Between the motor and the output gear of a robot vacuum's side brush, a double gear is needed that turns on a fixed 2 mm steel pin. Heights count from the boss on which it rests; another boss closes the space at 7.9 mm. The motor's brass pinion has 10 teeth of module 0.5, shifted by +0.3, stands 17.5 mm from the pin and spans 4.2 to 8.2 mm. The nylon output gear has 44 teeth of module 0.6, shifted by −0.3, stands 16.2 mm away and spans 0.2 to 4.2 mm. The brush turns at 183 rpm and can stall at 0.1 N·m. The box is greased once for life. 100,000 pieces a year.

The distances settle the teeth: 2 × 17.5 / 0.5 − 10 = 60 for the wheel, and 2 × 16.2 / 0.6 − 44 = 10 for the pinion. Moulding both in one piece needs no joint to pass the torque.

At stall the pinion's teeth carry 0.1 N·m / 13.2 mm = 7.6 N. Over 4 mm of module 0.6, with a form factor of about 0.3, that is 11 MPa, which acetal bears. Acetal also runs well on steel and against nylon. The pinion's shift of +0.3 lessens the undercut of its ten teeth.

The wheel is 3 mm wide and the pinion 4.5 mm, 7.5 mm together, which leaves 0.4 mm of end play. The wheel's face clears the output gear by 0.3 mm when the idler rests on its boss. Inside its rim the wheel is thinned to a 1.8 mm web, so that it shrinks evenly; the mould's gate lies in this sunk web, where its mark touches nothing. The bore is 2.1 mm.

CAD program (FreeCAD, mm):

```python
"""Brush idler. Drawn upside down: z = 0 is the wheel's sunk face, which lies uppermost in the box; the pinion's end, at z = 7.5, rests on the boss."""

import math
import FreeCAD as App
import Part
from FreeCAD import Vector

SHIFT, BACKLASH = 0.3, 0.07  # the gears and the pin are greased at assembly (PAO with PTFE, safe on ABS)
IDLER = (0.5, 60)
IDLER_PINION = (0.6, 10)
CASE_Z = 18
CASE_SEAM = 28.3


def polar(radius, angle):
    return Vector(radius * math.cos(math.radians(angle)), radius * math.sin(math.radians(angle)), 0)


def outline(*points):
    """A closed outline. A pair of points is an arc through the first to the second."""
    edges, last = [], points[0]
    for corner in (*points[1:], points[0]):
        if isinstance(corner, tuple):
            edges.append(Part.Arc(last, *corner).toShape())
            corner = corner[1]
        else:
            edges.append(Part.LineSegment(last, corner).toShape())
        last = corner
    return Part.Face(Part.Wire(edges))


def teeth(module, count, shift):
    """Involute teeth of 20 degrees. A pinion (shift above 0) turns a tooth to -x, a wheel a gap to +x."""
    pitch, pressure = module * count / 2, math.radians(20)
    radii = (pitch - module * (1.25 - shift), pitch + module * shift, pitch + module * (1 + shift))
    involute = lambda angle: math.tan(angle) - angle
    thickness = module * (math.pi / 2 + 2 * shift * math.tan(pressure)) - BACKLASH
    half = lambda r: math.degrees(thickness / 2 / pitch + involute(pressure) - involute(math.acos(min(pitch * math.cos(pressure) / r, 1))))
    points = []
    for k in range(count):
        middle = 360 * k / count + (180 if shift > 0 else 180 / count)
        rise, fall = [polar(r, middle - half(r)) for r in radii], [polar(r, middle + half(r)) for r in radii[::-1]]
        points += [rise[0], (rise[1], rise[2]), fall[0], (fall[1], fall[2])]
    return outline(*points)


def slab(face, z0, z1):
    """Extrudes a face from z0 to z1."""
    return face.translated(Vector(0, 0, z0)).extrude(Vector(0, 0, z1 - z0))


BRUSH_GEAR_Z, IDLER_TOP = CASE_Z + 2, CASE_SEAM - 0.8
wheel = IDLER
wheel_width = 3
pinion = IDLER_PINION
width = IDLER_TOP - BRUSH_GEAR_Z
bore = 2.1

rim = wheel[0] * (wheel[1] / 2 - 1.6) - 1.5
sink = Part.makeCylinder(rim, wheel_width - 1.8).cut(Part.makeCylinder(6 / 2, wheel_width - 1.8))
gear = slab(teeth(*wheel, -SHIFT), 0, wheel_width).cut(sink)
gear = gear.fuse(slab(teeth(*pinion, SHIFT), wheel_width, width)).removeSplitter()
gear = gear.cut(Part.makeCylinder(bore / 2, width))

result = gear
Part.show(result)
```
